When the seat of a standing wheelchair comes down, it lands on two upright posts. This part closes the top of a post, takes the landing and holds a sensor that tells whether the seat is down.

Datum: the post's axis at the landing surface. The post is a 25 x 25 x 2 mm square steel tube, its foot welded to a plate that has no hole under it. A rubber foot 25 mm in diameter lands centrally, with 540 N at rest and perhaps 1.6 kN over bumps. The sensor has an M12 barrel, upright, 34 mm from the axis towards the chair's middle, held by a nut of 17 mm across flats on each face. Beyond 80 mm on that side the lift's tube swings. Only the left post has a sensor, but one part should serve both. Splashes and mud are normal; 300 a year.

The foot needs a flat landing and the sensor a bracket, and one flat plate does both. It is 4 mm S235, laser-cut, 32 wide and 66 long.

Over the post the plate stands 3.5 out all round on three sides. That leaves a ledge for the weld and more than covers the 25 rubber foot. On the fourth side it runs on as a tongue to 50 from the axis, well short of the lift. The landing force goes straight down the post's walls, so the tongue carries only the sensor.

The sensor's hole is 12.2, with room round it for both nuts and about 12 between the nut and the post for the weld. A 4 mm hole over the post lets hot air out during welding and coating. Left open, it would also let in water whenever the seat is up, and the closed foot would keep it there to rust the tube; so after coating the hole is filled flush with polyurethane sealant. Turned round, the same plate fits the right post, with only the sensor's hole left empty.

CAD program (build123d, mm):

```python
"""Rest cap. About its post, as on the left, where its tongue carries the seat switch."""

from build123d import *

CLEAR = {3: 3.4, 4: 4.5, 5: 5.5, 6: 6.6, 8: 9, 10: 11, 12: 12.2}  # clearance holes by thread
MOTOR_Y = 112
REST_CAP = (32, 66, 4)  # along, across, thickness
SENSOR_Y = 78
SUB = Mode.SUBTRACT


def holes(d, *spots):
    with Locations(*[tuple(s) for s in spots]):
        Circle(d / 2, mode=SUB)


along, across, t = REST_CAP
with BuildPart() as p:
    with BuildSketch():
        with Locations((0, (along - across) / 2)):
            RectangleRounded(along, across, 5)
        holes(CLEAR[12], (0, SENSOR_Y - MOTOR_Y))
        holes(4, (0, 0))  # vents the post; filled flush with sealant after coating
    extrude(amount=-t)

result = p.part
```
